- Closes the operator's side of a steering tiller, over a gas spring, a switch and a cable.
- The opening is flat: 75 mm over the edges of its two side walls, and 219 long from its lower end to the handle head.
- Four M5 threads lie flush with those edges, 22 each side of the centre line, 18 and 163 above the lower end.
- It takes knocks and leaning hands, no working load.
- Service staff remove it with a hand key.
- 200 a year, on dusty building sites.

A flat opening needs only a flat plate. At 200 a year a moulded cover would not repay its tool, so this one is laser-cut from 2 mm S235 and powder-coated.

It measures 75 x 218. The width is flush with the side walls, so it rests on both edges and the sheet spans less than 75 mm between them; that keeps it stiff without folded rims. The length leaves 1 mm under the handle head.

The four holes are 5.5 for M5 screws, which lets the cover settle on threads that were welded in place. The corners have a radius of 2, so they don't catch a sleeve or a glove.

CAD program (build123d, mm):

```python
"""Tiller cover."""

from build123d import *

TILLER_W = 75
TILLER_LENGTH = 260
TILLER_WINDOW, TILLER_SCREW_X, TILLER_SCREW_S = 42, 22, (60, 205)
FREE = {3: 3.4, 4: 4.5, 5: 5.5, 6: 6.6, 8: 9, 10: 11, 12: 13.5, 14: 15.5, 16: 17.5}
Z = Vector(0, 0, 1)
SIDES = (-1, 1)


def polygon(*corners):
    """A sketch through corners (x, y) or (x, y, radius)."""
    with BuildSketch(mode=Mode.PRIVATE) as sketch:
        Polygon(*[c[:2] for c in corners], align=None)
        for x, y, radius in (c for c in corners if len(c) == 3):
            fillet(sketch.vertices().sort_by_distance((x, y, 0))[0], radius)
    return sketch.sketch


def rectangle(x0, x1, y0, y1, radius=0):
    return polygon(*((x, y, radius) if radius else (x, y) for x, y in ((x0, y0), (x1, y0), (x1, y1), (x0, y1))))


def plate(sketch, thickness, z=0, mode=Mode.ADD):
    extrude(sketch.moved(Pos(0, 0, z)), thickness, dir=Z, mode=mode)


def block(x0, x1, y0, y1, z0, z1, radius=0, mode=Mode.ADD):
    plate(rectangle(x0, x1, y0, y1, radius), z1 - z0, z0, mode)


def holes(diameter, spots):
    """Through holes along z."""
    with Locations(*spots):
        Hole(diameter / 2)


with BuildPart() as part:
    block(-TILLER_W / 2, TILLER_W / 2, 0, TILLER_LENGTH - TILLER_WINDOW, 0, 2, 2)
    holes(FREE[5], [(s * TILLER_SCREW_X, along - TILLER_WINDOW) for s in SIDES for along in TILLER_SCREW_S])

result = part.part
```
